A tool box's grip folds flat on the lid and rises on two of these parts, 200,000 a year. All sizes are from the axis in the lid's anchor, 3 mm above the lid. The anchor's saddle is 12 mm wide and takes a 3 mm round bar with 0.6 mm of play; plates beside it end 1.8 mm below the axis. The other end slides in a hooked tab of the grip, 13 mm wide and 3.6 mm high inside. At rest it lies under the grip, whose side flanges begin 27.5 mm inboard and are 18.6 mm apart inside. Raised, it has to hold the hook at least 22 mm above the axis and 14 mm inboard. At proof load each one pulls with 91 N. Both joints must turn freely when painted.

Two round bars joined by two legs are simplest as a ring of 3 mm wire, bent on a wire former. Between bar centres it is 27.5 mm long. The raised hook needs at least √(22² + 14²) = 26 mm, and at 27.5 mm the ring's rounded corners just enter between the grip's flanges.

The legs are 18 mm apart between centres, so 15 mm inside. That leaves 1 mm on each side of the hooked tab and 1.5 mm on each side of the saddle.

With the 91 N in the middle of the bar, the worst case, bending is 91 x 18/4 / 2.65 mm³ = 155 MPa. Mild steel S235 carries that.

The anchor's bar is open, with 3 mm between the wire's ends. Each end reaches 4.5 mm into the saddle, so neither can slip out once the legs, formed spread, are squeezed shut. No weld is needed.

The model, in CadQuery:

```python
"""Link."""

import cadquery as cq

WIRE = 3.0
LINK_W = 18
LINK_L = 27.5
LINK_R = 3
LINK_GAP = 3


def ring_line(width, length, radius, gap):
    """A rectangular wire ring, open in the middle of its bar on the x axis."""
    x = width / 2
    return (
        cq.Workplane("XY")
        .moveTo(gap / 2, 0)
        .lineTo(x - radius, 0)
        .tangentArcPoint((x, radius), relative=False)
        .lineTo(x, length - radius)
        .tangentArcPoint((x - radius, length), relative=False)
        .lineTo(radius - x, length)
        .tangentArcPoint((-x, length - radius), relative=False)
        .lineTo(-x, radius)
        .tangentArcPoint((radius - x, 0), relative=False)
        .lineTo(-gap / 2, 0)
        .wire()
    )


path = ring_line(LINK_W, LINK_L, LINK_R, LINK_GAP)
d = WIRE

ring = cq.Workplane("YZ", origin=(LINK_GAP / 2, 0, 0)).circle(d / 2).sweep(path)

result = ring
```
